A small strap clamps a glass fibre's sleeve in a groove. It has to swing open for loading and stay open by itself. This part is the fixed half of its hinge. Sizes are in mm from the groove's line (y, to the rear) and from the surface that the strap lies on (z).

- It stands on a pad 8 wide, from y 13 to 24, with an M3 thread at y 17.5.
- The strap is 6 thick. Its fork is 8.2 wide, with its root at y 4.
- Hinge pin: 3 mm, 16 long, at y 13, z 3. It turns in the strap and must not wander out.
- The strap opens to 105° and rests there on this part.
- Closing the clamp pulls up to 100 N at 12.5 on the far side of the groove.

30 a year, loaded by hand all day.

Its height follows from the open strap. At 105° the corner of the fork's root lies 9 sin 105° + 3 cos 105° = 7.9 mm above the pin, so the top is at 3 + 7.9 = 10.9 mm. The strap then leans past upright and stays there.

The block is milled from 6061, 8 mm wide to stand in the 8.2 mm fork. It runs from y 10 to 21.5, which leaves 1.5 mm of metal in front of the pin and below it. The pin hole is reamed to 2.98 mm for a press fit.

With the groove as the fulcrum, the pin is pulled up by 100 × 12.5/13 = 96 N. Tipping about the rear edge, the screw sees 96 × 8.5/4 = 204 N, which one M3 screw holds easily. Its head is sunk 3.2 mm, so the strap's root lands on the block and not on the screw. The top front edge has a 1.5 mm chamfer.

The model, in build123d:

```python
"""Hinge block. Stands in the strap's fork; the fork's root rests on its top when the strap lies open."""

import math
from collections import namedtuple
from types import SimpleNamespace as Sizes
from build123d import *

CLEARANCE = {2: 2.4, 2.5: 2.9, 3: 3.4, 4: 4.5, 5: 5.5, 6: 6.6}
RECESS = {2: 4.3, 2.5: 5, 3: 6, 4: 8, 5: 9.5, 6: 11}
SUNK = {2: 2.2, 2.5: 2.7, 3: 3.2, 4: 4.5, 5: 5.5, 6: 6.5}  # depth of a recess that just hides the head
DOWEL = Sizes(press=0.02, slip=0.02, spare=0.8)  # ISO 2338: tight in one piece, a slip fit in the other
STRAP = Sizes(long=16, y=(-15, 18.5), thick=6, heel=2.5, fork=4, relief=3.2, play=0.2, swing=105)  # it lies open past centre
HINGE = Sizes(long=8, y=(10, 21.5), corner=1.5, screw=17.5, pin=3, pin_y=13, play=0.05)  # the block, its pin, and the pin's play in the strap
FUNNEL = 60  # degrees, the full angle of a funnel-shaped mouth; this part has none
UP, DOWN, RIGHT, LEFT, BACK, FRONT = (Vector(v) for v in ((0, 0, 1), (0, 0, -1), (1, 0, 0), (-1, 0, 0), (0, 1, 0), (0, -1, 0)))
CUT = Mode.SUBTRACT
STANDING = (Align.CENTER, Align.CENTER, Align.MIN)
Bore = namedtuple("Bore", "kind at way d depth through pitch")
BORES = []  # every hole that has been drawn, for the drilling programs


def span(width, middle=0):
    return middle - width / 2, middle + width / 2


def facing(at, way):
    return Plane(Vector(at), z_dir=way).location


def prism(axis, points, reach, mode=Mode.ADD):
    """An outline extruded along an axis. Its points are (y, z) along X, (x, z) along Y, (x, y) along Z."""
    plane, way = {"X": (Plane.YZ.offset(reach[0]), RIGHT), "Y": (Plane.XZ.offset(-reach[0]), BACK), "Z": (Plane.XY.offset(reach[0]), UP)}[axis]
    with BuildSketch(plane) as outline:
        Polygon(*points, align=None)
    extrude(outline.sketch, reach[1] - reach[0], dir=way, mode=mode)


def take_out(bores):
    """Cuts a pattern of like holes. A blind thread is drilled 1.6 pitches deeper than it is tapped."""
    kind, _, way, d, depth, through, pitch = bores[0]
    with Locations(*[facing(bore.at, way) for bore in bores]):
        if kind in ("sink", "funnel"):
            Cone(d / 2, d / 2 - depth * (tan(FUNNEL / 2) if kind == "funnel" else 1), depth, align=STANDING, mode=CUT)
        else:
            Cylinder(d / 2, depth, align=STANDING, mode=CUT)
        if kind == "tap" and not through:
            Cylinder((d - pitch) / 2, depth + 1.6 * pitch, align=STANDING, mode=CUT)


def hole(kind, points, way, d, depth, through=False, pitch=0):
    bores = [Bore(kind, Vector(p), way, d, depth, through, pitch) for p in points]
    BORES.extend(bores)
    take_out(bores)


def drill(points, way, d, depth, through=True):
    hole("drill", points, way, d, depth, through)


def spotface(points, way, d, depth):
    hole("flat", points, way, d, depth)


def countersink(points, way, d, mouth):
    hole("sink", points, way, mouth, (mouth - d) / 2)


def ream(points, way, d, depth, through=True, lead_in=0.3):
    hole("ream", points, way, d, depth, through)
    if lead_in:
        countersink(points, way, d, d + 2 * lead_in)


def counterbore(points, way, m, depth, seat=None):
    drill(points, way, CLEARANCE[m], depth)
    spotface(points, way, RECESS[m], seat or SUNK[m])


def sin(angle):
    return math.sin(math.radians(angle))


def cos(angle):
    return math.cos(math.radians(angle))


def tan(angle):
    return math.tan(math.radians(angle))


HINGE_AT = Vector(0, HINGE.pin_y, STRAP.thick / 2)
HINGE.high = round(HINGE_AT.Z + (HINGE.pin_y - STRAP.fork) * sin(STRAP.swing) + STRAP.thick / 2 * cos(STRAP.swing), 1)

h = HINGE
with BuildPart() as hinge:
    prism("X", [(h.y[0], 0), (h.y[1], 0), (h.y[1], h.high), (h.y[0] + h.corner, h.high), (h.y[0], h.high - h.corner)], span(h.long))
    counterbore([(0, h.screw, h.high)], DOWN, 3, h.high)
    ream([HINGE_AT + RIGHT * h.long / 2], LEFT, h.pin - DOWEL.press, h.long)

result = hinge.part
```
